This is a corner post of a foam-filled steel ice chest. We need 40,000 a year. Measure from the chest's outer vertical corner and the post's foot.

- Height 266 mm, from floor pan to top moulding.
- Two 0.6 mm walls start 61 mm from the corner, their faces 5 mm behind the post's. They are spot welded to it.
- A removable leg wraps the lowest 18 mm with two flat faces, 0.5 mm off the post's, that end 58.5 mm from the corner.
- A 57.6 mm square plate is welded inside at the foot.
- The mouldings' flanges hang 12 mm down behind the walls, 5.6 mm behind the post's faces, and end 50 mm from the corner.
- Seen from outside the corner, the left face takes a handle on two M6 bolts, 40.5 mm from the corner, 187 and 249 mm up. A 56 mm wide nut plate lies behind them.

The handle lifts with 260 N, 77.5 mm out from that face. It lives outdoors, painted.

One constant section does nearly everything here, so I roll form it from 1 mm DC01 strip, punch the holes and cut it to length. Powder coat follows welding.

The two faces are 60 mm wide, so the leg's faces end 1.5 mm short of their inner edges and stay clear of the walls. At its inner edge each face steps back and turns into a 13 mm lap lying directly behind the wall. The bend takes the first millimetre, and 12 mm of flat remain for spot welds. All bends share a 1 mm inside radius.

The mouldings' flanges would run into the steps and laps, so the top 14 mm are cut back to 4 mm behind the faces. That clears the flanges by 2 mm below.

The handle brings 260 N x 77.5 mm = 20 Nm. The bolt holes are 6.6 mm, and the nut plate spreads their pull towards the folds. The top corner, where the section is notched, is the part to watch in a pull test.

CAD program (OpenSCAD, mm):

```openscad
// Left post. The origin is at its foot, in the middle of its 60 mm square; the chest's outer corner is at x = y = -30.

$fn = 96;

DEPTH = 405;
CHEST_Z = 480;
POST_H = 266;
BEND_R = 1;  // inside every fold, except those of the brackets and collars
POST_W = 60;
POST_T = 1;
POST_PROUD = 5;
POST_LAP = 13;  // weld flange behind the wall
POST_NOTCH = 4;  // at the top the flange is cut back to this depth
WALL_T = 0.6;
RELIEF = 2;
M6_HOLE = 6.6;
CORNICE_LAP = 12;
HANDLE_BOLT_Y = 162;
HANDLE_BOLT_Z = [667, 729];
POST_Y = (DEPTH - POST_W) / 2;
WALL_IN = POST_PROUD + WALL_T;  // from a post's face to the back of the wall
POST_LAP_H = POST_H - CORNICE_LAP - RELIEF;

// One side of a corner section, from one arm and its mirror image.
function both_arms(arm) =
    concat(arm, [for (i = [len(arm) - 2 : -1 : 0]) [arm[i].y, arm[i].x]]);

// Sharp-cornered side of the post's sheet, at this distance from the post's centre.
function post_side(half) = both_arms([
    [POST_W / 2 + POST_LAP, WALL_IN - half],
    [half, WALL_IN - half],
    [half, -half],
    [-half, -half]
]);

function unit(v) = v / norm(v);

// Arc of radius r in the square corner p, between its neighbours a and b.
function bend(a, p, b, r) =
    let (u = unit(a - p), v = unit(b - p), steps = $fn / 4)
    [for (i = [0 : steps])
        let (t = 90 * i / steps)
        p + r * (u * (1 - sin(t)) + v * (1 - cos(t)))];

// A side of the sheet with its folds rounded; the two ends stay sharp.
function folded(side, flange_r, corner_r) =
    let (last = len(side) - 1)
    [for (i = [0 : last])
        each (i == 0 || i == last)
            ? [side[i]]
            : bend(side[i - 1], side[i], side[i + 1],
                   (i == 1 || i == last - 1) ? flange_r : corner_r)];

function reversed(points) = [for (i = [len(points) - 1 : -1 : 0]) points[i]];

OUTER = post_side(POST_W / 2);
INNER = post_side(POST_W / 2 - POST_T);
HANDLE_HOLES = [for (z = HANDLE_BOLT_Z) [POST_Y - HANDLE_BOLT_Y, z - CHEST_Z]];

// folded sheet: the flange folds turn the other way from the three corner folds
module body() {
    linear_extrude(POST_H)
        polygon(concat(
            folded(OUTER, BEND_R, BEND_R + POST_T),
            reversed(folded(INNER, BEND_R + POST_T, BEND_R))
        ));
}

// room for the mouldings' flanges
module notch() {
    translate([POST_NOTCH - POST_W / 2, POST_NOTCH - POST_W / 2, POST_LAP_H])
        cube([2 * POST_W, 2 * POST_W, POST_H]);
}

// handle bolts
module holes() {
    for (p = HANDLE_HOLES)
        translate([-POST_W / 2, p.x, p.y])
            rotate([0, 90, 0])
                cylinder(d = M6_HOLE, h = 6 * POST_T, center = true);
}

difference() {
    body();
    notch();
    holes();
}
```
